We need the bar that carries one row of feet of three heat exchangers in a cooling cabinet. Two are used per cabinet, 600 a year.

Take x from the centre line of the left support beam, and z from the beams' tops. The left beam is 100 wide; the right one is 80 wide with its centre at x = 688. Both are steel and run square to the bar.

The exchangers' feet are 12 thick, with 18 mm holes for M12 at x = 0, 200, 320, 520, 640 and 840, all on one line. Each foot stands on a loose 5 mm levelling pack and presses down with 375 N when the exchangers are full. The feet can lie anywhere up to 30 above the beams. Nobody can reach under the bar with a spanner where it crosses a beam. Indoors, with an occasional drip.

The first foot hole lies right above a beam, so a nut can't go there. The bar itself takes the thread: six M12 holes, tapped through.

I use 80 × 15 flat bar in S235, sawn to 920, so that 40 is left beyond the outer holes. An M12 × 30 flange screw, whose 26 mm flange covers the feet's 18 mm holes, passes 17 of foot and pack and has 13 left, which stays inside the 15 and never touches the beam.

The worst bending is at the hole at x = 320, with the left beam pushing up 501 N more than the foot above it presses down: 501 × 320 − 375 × 120 = 115,000 N·mm. Across the hole 68 × 15² / 6 = 2,550 mm³ is left, so the stress is 45 MPa against a yield of 235.

The bar is sawn, drilled and tapped in a jig, welded to both beams and powder coated with them, with plugs in its threads. The levelling packs take up what the welding distorts.

The model, in CadQuery:

```python
"""Exchanger bar. Here x = 0 is the cabinet's middle, 860 to the right of the left beam's centre line; z = 0 is the beams' tops."""

import cadquery as cq

BAR = (80, 15)
EXCHANGER_X = (-760, -440, -120)
EXCHANGER_FEET = (200, 380)


def make_bar(xs, pitch):
    """A flat bar across the bearers"""
    return (
        cq.Workplane("XY")
        .center((xs[0] + xs[-1]) / 2, 0)
        .rect(xs[-1] - xs[0] + pitch + 80, BAR[0])
        .extrude(BAR[1])
    )


result = (
    make_bar(EXCHANGER_X, EXCHANGER_FEET[0])
    .faces(">Z")
    .workplane(origin=(0, 0, BAR[1]))
    .pushPoints([(x + s * EXCHANGER_FEET[0] / 2, 0) for x in EXCHANGER_X for s in (-1, 1)])
    .hole(12)  # M12
)
```
